When a robot's arm swings back, the end of its drive lever rises out of the top of the rib box. We need a cover over that spot, one shape for both shoulders.

It sits on the top edge of a 4 mm plate. Datum: the point on that edge midway between its two threads; x across the plate, y to the rear, z up, mm. The edge has M2.5 threads, 7 mm deep, at y = ±33.

The lever's end, with its link, is a round eye of 8.5 mm radius. Its centre moves on an arc of 40 mm radius about (y -8, z -31), from (y 11.4, z 4.0), arm on its rear stop, to (y 25.9, z -9.8), where it is below the edge. It lies between 4 and 23 mm to one side of the plate: to the left in one shoulder, to the right in the other.

No load beyond a touch. Visible, black, 40 a year.

A hollow hood with a curved pocket in it would need tooling or much milling; at 40 a year I sinter it from PA12 powder and dye it black.

The cap is 48 mm wide and 76 long, with a flat foot of 2.5 mm at each end for the screws. That covers the lever with 1 mm to spare on either side; at 50 mm a rear corner would touch the cable that runs past it. Between the feet the cap rises to 15 mm. The eye's top comes to 4.0 + 8.5 = 12.5 mm; the cut goes up to 13.5 mm, which leaves 1 mm of air and 1.5 mm of roof above. The roof runs level to both sides: if it sloped down there, the lever's end would stand 1 to 2 mm out of it on the stop.

The path of the eye is cut right across the width, so the lever may stand on either side and one shape serves both shoulders. Below, the cap is hollowed out, and its sides are open 8 mm high.

The cut costs something at the rear, where the path dips past the foot: the wall there thins to about 1.2 mm, and at the bottom 1 mm is left between the cut and the screw's hole. It carries only its own screw, but it is the place to watch when the cap is handled. For this wall the slopes start at y = ±30, with a fillet of 0.5 mm at the foot, which clears the screw's head by 0.4 mm; from ±28 the cut would break through.

The cut follows the eye's arc from the stop on, with a radius of 9.5 mm, so the eye has 1 mm of air all the way, more than a sintered part strays. A straight cut won't do: the arc spans 29 degrees, and its middle bulges 40 x (1 - cos 14.5°) = 1.3 mm beyond the line between its ends, so halfway the eye would run 0.3 mm into the thin rear wall.

CAD program (FreeCAD, mm):

```python
"""Rib cap."""

import math
import FreeCAD as App
import Part
from FreeCAD import Vector

RANGE = dict(waist_yaw=(-120, 120), waist_pitch=(-10, 40), waist_roll=(-10, 10), pitch=(-20, 90), roll=(0, 90), twist=(-90, 90), middle=(0, 78),
             narrow=(-20, 20), wide=(-30, 80), neck_pitch=(-50, 20), neck_roll=(-20, 20))
CLEAR = {2: 2.4, 2.5: 2.9, 3: 3.4, 4: 4.5, 5: 5.5, 6: 6.6, 8: 9}  # ISO 273
RIB_FRONT = [(-76, -275), (-92, -226), (-97, -201), (-112, -113), (-112, -87), (-75, 10), (-75, 31)]
RIB_TOP = RIB_FRONT[-1][1]
CAP_SCREWS = (-33, 33)
CAP_Y, CAP_W = 8, 48
LEVER = 40
LEVER_ANGLE = 37
LINK_EYE = 8.5


def polar(radius, angle):
    return radius * math.cos(math.radians(angle)), radius * math.sin(math.radians(angle))


def outline(*corners):
    """A face in the YZ plane through corners (y, z) or (y, z, radius)."""
    stops = []
    for before, here, after in zip(corners[-1:] + corners[:-1], corners, corners[1:] + corners[:1]):
        p, radius = Vector(0, here[0], here[1]), here[2] if len(here) > 2 else 0
        if not radius:
            stops.append((p,))
            continue
        u, v = ((Vector(0, q[0], q[1]) - p).normalize() for q in (before, after))
        half = math.acos(max(-1, min(1, u.dot(v)))) / 2
        run = radius / math.tan(half)
        stops.append((p + u * run, p + (u + v).normalize() * (radius / math.sin(half) - radius), p + v * run))
    edges = []
    for stop, following in zip(stops, stops[1:] + stops[:1]):
        if len(stop) > 1:
            edges.append(Part.Arc(*stop).toShape())
        if (following[0] - stop[-1]).Length > 1e-6:
            edges.append(Part.LineSegment(stop[-1], following[0]).toShape())
    return Part.Face(Part.Wire(edges))


def symmetric(*half):
    """The outline whose right half is given."""
    return outline(*half, *[(-c[0], *c[1:]) for c in reversed(half) if c[0]])


def arc_slot(radius, start, end, width):
    """A slot about the origin, between the centres of its round ends."""
    r, way = width / 2, lambda angle: Vector(0, *polar(1, angle))
    a, m, b = way(start), way((start + end) / 2), way(end)
    arcs = [Part.Arc(a * (radius + r), m * (radius + r), b * (radius + r)),
            Part.Arc(b * (radius + r), b * radius + way(end + 90) * r, b * (radius - r)),
            Part.Arc(b * (radius - r), m * (radius - r), a * (radius - r)),
            Part.Arc(a * (radius - r), a * radius + way(start - 90) * r, a * (radius + r))]
    return Part.Face(Part.Wire([arc.toShape() for arc in arcs]))


def pad(face, width):
    """Extrudes a face in the YZ plane to a width centred on it."""
    return face.translated(Vector(-width / 2, 0, 0)).extrude(Vector(width, 0, 0))


part = pad(symmetric((38, 0), (38, 2.5), (30, 2.5, 0.5), (21, 15, 8)), CAP_W)
part = part.cut(pad(symmetric((26, 0), (19.5, 13, 6)), 32))
part = part.cut(pad(symmetric((22, 0), (19, 8, 3)), CAP_W))

low, stop = (LEVER_ANGLE - pitch for pitch in (5, RANGE["pitch"][0] - 4))  # the arm's rear stop lies 4 degrees outside its range
slot = arc_slot(LEVER, low, stop, 2 * (LINK_EYE + 1)).translated(Vector(0, -CAP_Y, -RIB_TOP))
part = part.cut(pad(slot, CAP_W))  # room for the pitch lever

for y in CAP_SCREWS:
    part = part.cut(Part.makeCylinder(CLEAR[2.5] / 2, 2.5, Vector(0, y, 0)))

result = part.removeSplitter()
Part.show(result)
```
